This is the flooded outer skin of a towed sound source: it shapes the flow and carries no tow load. x runs forward along the hull's axis.

- Ends: tail flange at x = 368, radius 85; nose dome at x = 1,821, radius 187.5.
- Frame inside: radius 179.5 from x = 1,280 forward, narrowing to 70 at the tail. Its pads and foam centre the skin.
- Fixing: two M6 screws at x = 1,397, 4° either side of the keel, on a pad at radius 182.5.
- Passing through, top: tow bracket, x = 1,419 to 1,632, 86 wide; eight 11 mm spigots, x = 1,086 and 1,292 (±14), y = ±42.
- Below: four 14 mm spigots, x = 1,087 and 1,397, y = ±35; four 14 mm posts, x = 1,760 ±31.5, y = ±123.
- Hands reach plugs to port at x = 935, a keel connector at x = 1,195, and eight tail nuts.
- Hatch frame: it lies inside the skin round the port opening and carries the cover. Four 4.2 mm tapping screws hold it through the skin, x = 852 and 1,018, 44 above and below the axis.

15 knots, seawater, up to 50 °C. Six a year.

With no tow load to carry, the skin can be polyethylene. At six a year, rotational moulding gives it in one piece from a simple mould; the openings are drilled and routed afterwards. The 5 mm wall fills the space between the keel pad and the dome's outside radius.

Aft of x = 1,280 the body tapers in one long arc to radius 87.

HDPE grows about 0.12 mm per metre and kelvin. From the screws to the tail is 1,025 mm, so 30 K add 3.7 mm; I stop 4 mm short there and 2 mm short of the dome.

The bracket gets a 224 x 108 slot, and the spigots get 14 and 18 mm holes, so none of them loads the skin. A 150 x 132 opening to port and a 195 x 60 slot below let hands in, and eight notches free the tail nuts. Four 45 mm side holes flood the hull, and two on top let the air out.

CAD program (build123d, mm):

```python
"""Hull fairing."""

import functools
import math
from build123d import *

HULL_R, WALL = 187.5, 5
HULL_AFT, AFT_R, TAPER_X, SEAM_X = 368, 86, 1280, 1821
HULL_END, HULL_FORE = HULL_AFT + 4, SEAM_X - 2  # polyethylene grows into these gaps at 50 C, from the screws that hold it
OGIVE = ((TAPER_X - HULL_AFT) ** 2 + (HULL_R - AFT_R) ** 2) / (2 * (HULL_R - AFT_R))
SIDE_HOLES, SIDE_HOLE_D = ((665, 0), (1462, 17)), 45  # x, z
TOP_HOLES = ((529, 30), (781, 45))  # x, diameter
SLOT_X0, SLOT_X1, SLOT_W, SLOT_R = 1414, 1638, 108, 6
NUT_NOTCH_D, NUT_NOTCH_X = 25, 372
HATCH_X = 935
HATCH_L = 150
HATCH_H = 132
HATCH_GAP = 1
HATCH_LAP = 16
KEEL_Y = 35
KEEL_HOLE = 18
FAIRING_SCREW_ANGLE = 4
LEAD_SLOT_X0, LEAD_SLOT_X1, LEAD_SLOT_W = 1150, 1345, 60  # at the keel: fingers reach the keel connector's lead through it
FACE_X = 1924
SEAL_RING_T = 16
HOUSING_L = 187
SEAL_X = FACE_X - SEAL_RING_T
HOUSING_X = SEAL_X - HOUSING_L
MOUNT_T = 8
MOUNT_X = HOUSING_X - MOUNT_T
RING_T = 12
RING_PITCH = 310
RING_XS = [MOUNT_X - RING_T - k * RING_PITCH for k in range(3)]  # from the front
SADDLE_XS = (1086, 1292)
STRAP_SCREW_X = 14
STRAP_SCREW_Y = 42
SADDLE_HOLE = 14
PAD_X = 1760
POST_PITCH = 63
POST_Y = 123
POST_HOLE = 25


def hull_r(x, inset=0):
    return HULL_R - OGIVE + math.sqrt((OGIVE - inset) ** 2 - max(TAPER_X - x, 0) ** 2)


def around(count, r, z, start=0):
    return [Rot(0, 0, start + 360 * k / count) * Pos(r, 0, z) * Rot(0, 90, 0) for k in range(count)]


def grid(dx, dy, z, x=0):
    return [Pos(x + i * dx, j * dy, z) for i in (-1, 1) for j in (-1, 1)]


def under_keel(r, z=0):
    return [p for side in (-1, 1) for p in around(1, r, z, 270 + side * FAIRING_SCREW_ANGLE)]


def on_port_side(x, z):
    """A place on the fairing, square to its skin."""
    r = hull_r(x)
    y, rise = math.sqrt(r ** 2 - z ** 2), (OGIVE - HULL_R + r) / r
    return Location(Plane((x, y, z), z_dir=(x - TAPER_X, y * rise, z * rise)))


HATCH_FRAME_SCREWS = [on_port_side(HATCH_X + i * (HATCH_L + HATCH_LAP) / 2, j * HATCH_H / 3) for i in (-1, 1) for j in (-1, 1)]
STRAP_SCREWS = [p for x in SADDLE_XS for p in grid(STRAP_SCREW_X, STRAP_SCREW_Y, 0, x)]
KEEL_XS = [x + RING_T / 2 for x in RING_XS[1:]]
KEEL_SCREWS = [Pos(x, side * KEEL_Y, 0) for x in KEEL_XS for side in (-1, 1)]
POSTS = [Pos(PAD_X + i * POST_PITCH / 2, j * POST_Y, 0) for j in (-1, 1) for i in (-1, 1)]
POST_ANGLE = math.degrees(math.asin(POST_Y / (HULL_R - WALL / 2)))
HULL_POST_HOLES = [Pos(p.position.X, 0, 0) * Rot(180 + math.copysign(POST_ANGLE, p.position.Y), 0, 0) * Pos(0, 0, HULL_R) for p in POSTS]
HULL_SIDE_HOLES = [Pos(x, side * (hull_r(x + SIDE_HOLE_D / 2) + 0.5), z) * Rot(-90 * side, 0, 0) for x, z in SIDE_HOLES for side in (-1, 1)]
FAIRING_SCREWS = [Location(Plane.YZ.offset(KEEL_XS[0])) * p for p in under_keel(HULL_R)]
UPPER_HOLES = [(x, 0, d) for x, d in TOP_HOLES]
UPPER_HOLES += [(p.position.X, p.position.Y, SADDLE_HOLE) for p in STRAP_SCREWS]
HULL_NOTCHES = [Rot(45 * k, 0, 0) * Pos(NUT_NOTCH_X, 0, AFT_R + 4) for k in range(8)]


def drilled(places, d, depth):
    with Locations(*places):
        Hole(d / 2, depth)


@functools.cache
def hull_body(inset=0, x0=HULL_END, x1=HULL_FORE):
    with BuildPart() as body:
        with BuildSketch(Plane.XY.rotated((67.5, 0, 0))):
            with BuildLine():
                Polyline((TAPER_X, HULL_R - inset), (x1, HULL_R - inset), (x1, 0), (x0, 0), (x0, hull_r(x0, inset)))
                RadiusArc((x0, hull_r(x0, inset)), (TAPER_X, HULL_R - inset), OGIVE - inset)
            make_face()
        revolve(axis=Axis.X)
    return body.part


def hatch_outline(more=0):
    """The hatch's opening and so much more all round, drawn out to port."""
    with BuildPart() as prism:
        with BuildSketch(Plane.XZ):
            with Locations((HATCH_X, 0)):
                RectangleRounded(HATCH_L + 2 * more, HATCH_H + 2 * more, max(SLOT_R + more, SLOT_R - HATCH_GAP))
        extrude(amount=-2 * HULL_R)
    return prism.part


with BuildPart() as hull:
    add(hull_body())
    add(hull_body(WALL), mode=Mode.SUBTRACT)
    drilled(HULL_SIDE_HOLES, SIDE_HOLE_D, 25)
    with BuildSketch():
        with Locations(((SLOT_X0 + SLOT_X1) / 2, 0)):
            RectangleRounded(SLOT_X1 - SLOT_X0, SLOT_W, SLOT_R)
        for x, y, d in UPPER_HOLES:
            with Locations((x, y)):
                Circle(d / 2)
    extrude(amount=2 * HULL_R, mode=Mode.SUBTRACT)
    with BuildSketch():  # at the keel
        with Locations(*KEEL_SCREWS):
            Circle(KEEL_HOLE / 2)
        with Locations(((LEAD_SLOT_X0 + LEAD_SLOT_X1) / 2, 0)):
            RectangleRounded(LEAD_SLOT_X1 - LEAD_SLOT_X0, LEAD_SLOT_W, SLOT_R)
    extrude(amount=-2 * HULL_R, mode=Mode.SUBTRACT)
    drilled(HULL_POST_HOLES, POST_HOLE, 15)
    drilled(FAIRING_SCREWS, 6.6, 15)
    drilled(HULL_NOTCHES, NUT_NOTCH_D, 20)
    add(hatch_outline(), mode=Mode.SUBTRACT)
    drilled(HATCH_FRAME_SCREWS, 5, 2 * WALL)

result = hull.part
```
